- Tyre for the main wheels of a 1.2 kg model aircraft that rolls on paved paths.
- Datum: the wheel's middle plane and axis; outboard is positive.
- Hub: a nylon drum that widens from 21.4 mm across at −4.3 mm to 21.6 mm at 3.1 mm, then a flange 24 mm across from 3.1 to 4.3 mm.
- The axle stands 20 mm above the ground when the aircraft is level.
- Inboard, the leg's cover comes within 8.5 mm of the middle plane.
- Each wheel takes 23 N in a hard landing, at times with a sideways scrub.
- Mass counts, since the wheels hang far forward.
- Outdoors, 0 to 40 °C. Two per aircraft: 20,000 a year.

A light tyre that gives a little in a landing points to foam rubber; solid rubber of the same size would weigh several times as much. EVA foam is moulded to shape in one piece, with no air chamber.

The outside is 40 mm across, to suit the axle's height, and 9 mm wide. That leaves 9.2 mm of foam between drum and ground to take up a bump. The tread is almost fully round, with 4.3 mm radii, so the tyre can tip and scrub sideways without catching an edge.

At its middle the bore is 0.06 mm tighter in radius than the drum, which holds the tyre in place while the glue sets. Toward the inboard end, where the drum is thinner, it leaves a gap of about 0.1 mm, which the glue fills. On the outboard side a step takes the hub's flange, so the tyre cannot creep outward over it. The tyre goes on from the inboard side. All of it comes from a simple two-part mould, and soft foam strips off the tighter middle without harm.

CAD program (build123d, mm):

```python
"""Tyre."""

import math
from itertools import pairwise
from build123d import *

WHEEL_D = 40
WHEEL_WIDTH = 9
RIM_D = 24
FLANGE = 1.2


def tan(degrees):
    return math.tan(math.radians(degrees))


def rounded_path(points, radii, closed=False):
    """Straight lines through the points, with an arc of its radius at each corner."""
    ends, edges = [], []
    for k, (point, radius) in enumerate(zip(points, radii)):
        back, on = (points[k - 1] - point).normalized(), (points[(k + 1) % len(points)] - point).normalized()
        reach = radius / tan(back.get_angle(on) / 2) if radius else 0
        ends.append((point + back * reach, point + on * reach, -back))
    for (start, end, way), following in pairwise(ends + ends[:closed]):
        if start != end:
            edges.append(Edge.make_tangent_arc(start, way, end))
        edges.append(Edge.make_line(end, following[0]))
    return Wire(edges)


def outline(corners):
    """A flat face through corners (u, v) or (u, v, radius)."""
    return Face(rounded_path([Vector(*c[:2]) for c in corners], [sum(c[2:]) for c in corners], closed=True))


def turned(corners, plane=Plane.XY, angle=360):
    """The outline of corners (radius, height), revolved about the plane's normal."""
    return plane * Solid.revolve(Plane.XZ * outline(corners), angle, Axis.Z)


half, seat = WHEEL_WIDTH / 2, RIM_D / 2 - FLANGE
with BuildPart() as tyre:
    add(turned([(seat, -half, 0.6), (WHEEL_D / 2, -half, half - 0.2), (WHEEL_D / 2, half, half - 0.2), (RIM_D / 2 + 0.05, half, 0.6),
                (RIM_D / 2, half - 0.2 - FLANGE), (seat, half - 0.2 - FLANGE), (seat - 0.1, 0)]))

result = tyre.part
```
